Please design the fixed axle of a hub-motor wheel; 100,000 a year. Datum: the tyre's middle plane, plus is outward.

- Frame: a half-round saddle of 16 mm diameter above the axle, from -81 to -40. A flat plate, -81 to -41, is pressed up from below with 25 kN; it must stay more than 3 mm below the axis. A rib at -88 can stop the inner end.
- Bearings, outer rings turning: 17 mm bore from -31 to -21, and 12 mm bore from 22 to 30.
- Stator carrier: 18 mm bore, from -6 to 14.
- Leads: three of 2.4 mm and one of 2.6 mm run from the motor, between -21 and -6, to the inner end. A rubber bush, 10.4 mm across and 6.5 mm long, guards each mouth.

Load is 1,290 N upward at the datum, kerbs included, and 17 N m of motor torque. The wheel must not creep sideways.

The worst section is at the clamp's outer edge, 41 mm from the load: 1,290 N x 41 mm = 53 N m. With a flat 6.5 mm below the axis and an 8 mm bore, about 333 mm³ remains, so the stress is 159 MPa. C45 yields at about 340. Toward the wheel the flat runs out in a 5 mm radius, because a sharp corner there would start a crack.

The flat takes the torque. It starts at -81.3, so its inner shoulder catches behind the plate, while the end butts on the rib. That locates the wheel both ways.

The axle is turned from bar. The bearings' inner rings stand still under the load, so they may slide on: both journals are ground 0.012 mm under size. A 21 mm collar between -21 and -6 separates bearing and carrier. It also leaves metal round the 10 mm side hole where the leads enter. The carrier's seat is knurled, 18.04 mm, for a press fit.

The part in CadQuery (millimetres):

```python
"""Axle, drawn along z, outward from the tyre's middle plane; +y points down."""

import math
import cadquery as cq

WHEEL_Y = 278
SADDLE_Y0 = 197
AXLE_STOP_Y = 190
CLAMP_L = 40
JOURNAL_PLAY = 0.012
END_PLAY = 0.2
STACK_Z1 = 14
HUB_BEARING, HUB_BEARING_Z = (12, 28, 8), 22  # 6001: bore, outside, width
COVER_BEARING, COVER_BEARING_Z = (17, 35, 10), -31  # 6003
AXLE_D, AXLE_FLAT, AXLE_BORE, AXLE_Z0, BORE_END = 16, 6.5, 8, AXLE_STOP_Y - WHEEL_Y, -9
FLAT_START, FLAT_END, RUN_OUT_R = SADDLE_Y0 - 0.3 - WHEEL_Y, SADDLE_Y0 + CLAMP_L + 0.5 - WHEEL_Y, 5
COLLAR_D = 21
SEAT_D = 18
SEAT_Z = -6
NECK_D = 15
SEAT_PRESS = 0.04
BUSH_D = 10
BUSH_L = 6.5
EXIT_Z = -13
EXIT_FLOOR = 1


def tan(angle):
    return math.tan(math.radians(angle))


def oblong(x0, x1, y0, y1):
    return [(x0, y0), (x1, y0), (x1, y1), (x0, y1)]


def turned(profile):
    """A solid of revolution about z from (radius, z) corners."""
    return cq.Workplane("XZ").polyline(profile).close().revolve(360, (0, 0, 0), (0, 1, 0))


def drilled(diameter, z0, z1):
    """A blind hole from z0 up to z1, with the drill's point."""
    return turned([(0, z0), (diameter / 2, z0), (diameter / 2, z1), (0, z1 + diameter / 2 * tan(20))])


def axle_steps():
    """Diameter, start and end of each step, from the clamped end. The bearings' inner rings stand still under the load, and slide on (g6)."""
    diameters = AXLE_D, COVER_BEARING[0] - JOURNAL_PLAY, COLLAR_D, SEAT_D + SEAT_PRESS, NECK_D, HUB_BEARING[0] - JOURNAL_PLAY
    ends = AXLE_Z0, COVER_BEARING_Z - 2, COVER_BEARING_Z + COVER_BEARING[2], SEAT_Z, STACK_Z1, HUB_BEARING_Z - END_PLAY, HUB_BEARING_Z + HUB_BEARING[2]
    return list(zip(diameters, ends, ends[1:]))


def make_axle():
    """The seat of the stator carrier is knurled; the leads run through the bore, with a bush at each end.

    Its end butts on a rib of the frame, and the shoulder of its flat catches behind the clamp. Toward the wheel, where it bends most, the flat runs out in a radius.
    """
    steps = axle_steps()
    lead_ins = [(d / 2, z0) for d, z0, z1 in steps[:2]] + [(d / 2, z1) for d, z0, z1 in steps[3::2]]
    axle = (
        turned([(0, steps[0][1]), *[(d / 2, z) for d, *ends in steps for z in ends], (0, steps[-1][2])])
        .edges("%CIRCLE")
        .filter(lambda e: any(math.dist((e.radius(), e.Center().z), corner) < 0.01 for corner in lead_ins))
        .chamfer(0.4)
    )
    flat_cut = (
        cq.Workplane("YZ")
        .polyline(oblong(AXLE_FLAT, AXLE_FLAT + 2 * RUN_OUT_R, FLAT_START, FLAT_END + RUN_OUT_R))
        .close()
        .extrude(AXLE_D, both=True)
        .edges("|X and <Y and >Z")
        .fillet(RUN_OUT_R)
    )
    cable_exit = drilled(BUSH_D, -COLLAR_D, -EXIT_FLOOR).rotate((0, 0, 0), (1, 0, 0), 90).translate((0, 0, EXIT_Z))
    return (
        axle.cut(drilled(AXLE_BORE, AXLE_Z0, BORE_END))
        .cut(drilled(BUSH_D, AXLE_Z0, AXLE_Z0 + BUSH_L))
        .cut(flat_cut)
        .cut(cable_exit)
    )


result = make_axle()
```
